- Brings pilot oil from a hose into the side of a main pump's valve block. The pump needs one; 1,200 are built a year.
- Datum: the 5 mm oil hole in the valve block's flat side. Measure right and up, facing that side.
- Valve block: three M6 threads at (−35, −6), (19, −6) and (19, 12), each 12 mm deep.
- Hose: G1/4 fitting, square to the side face, turned with a spanner.
- Below: the flange of the suction hose, whose upper edge is 16.5 mm under the oil hole.
- Mineral oil at 39 bar. Outdoors on an excavator, with engine vibration.

At 39 bar the oil pushes on a 10 mm seal ring with only 79 mm² × 3.9 MPa = 306 N. The fitting's tightening torque matters more, and three spread screws hold the block against it.

It is a plain block of C45 steel, milled and drilled, 76 x 36 x 20 mm. The port sits straight over the valve block's oil hole, so one 5 mm drilling joins them and no cross drilling or plug is needed.

The thickness adds up from that line: 15 mm for the G1/4 thread and its run-out, 3.5 mm of steel, and a 1.5 mm recess for the O-ring.

The lower edge is 14 mm under the oil hole, which leaves 2.5 mm to the suction flange. The screw heads lie 3 mm below the face, so a spanner on the fitting swings over them.

The model, in CadQuery:

```python
"""Assist block.

Origin: the middle of the face that lies on the valve block; x right, y up, z outward. The oil hole is at (9, -4).
HALF_W, ASSIST_Y, ASSIST_Z and ASSIST_AT are measured from the middle of the valve block, on the shaft's axis.
"""

import cadquery as cq

G14 = (13.157, 1.337)
OIL_D = 5
RING_SEAT = 1.5
HALF_W = 88
ASSIST_Y = -13
ASSIST_Z = 71
ASSIST_AT, ASSIST_SIZE = (HALF_W, -22, 75), (76, 36, 20)  # clear of the suction flange, which is 109 wide
ASSIST_SCREWS = [(-26, -10), (28, -10), (28, 8)]

ASSIST_PORT = (ASSIST_Y - ASSIST_AT[1], ASSIST_Z - ASSIST_AT[2])

top = cq.Workplane("XY", origin=(0, 0, ASSIST_SIZE[2]))
bottom = cq.Workplane("XY")

block = (
    cq.Workplane("XY")
    .box(*ASSIST_SIZE, centered=(True, True, False))
    .edges("|Z")
    .fillet(6)
)

# G1/4, for the machine's hose from the gear pump
d, pitch = G14
block = (
    block.copyWorkplane(top)
    .pushPoints([ASSIST_PORT])
    .hole(round(d - pitch, 1), 15)
    .copyWorkplane(top)
    .pushPoints([ASSIST_PORT])
    .hole(d, 12.5)
)

block = (
    block.copyWorkplane(bottom)
    .pushPoints([ASSIST_PORT])
    .circle(10 / 2)
    .cutBlind(RING_SEAT)
    .copyWorkplane(bottom)
    .pushPoints([ASSIST_PORT])
    .circle(OIL_D / 2)
    .cutBlind(6)
)

block = (
    block.copyWorkplane(top)
    .pushPoints(ASSIST_SCREWS)
    .cboreHole(6.6, 10.5, 9)
)

result = block
```
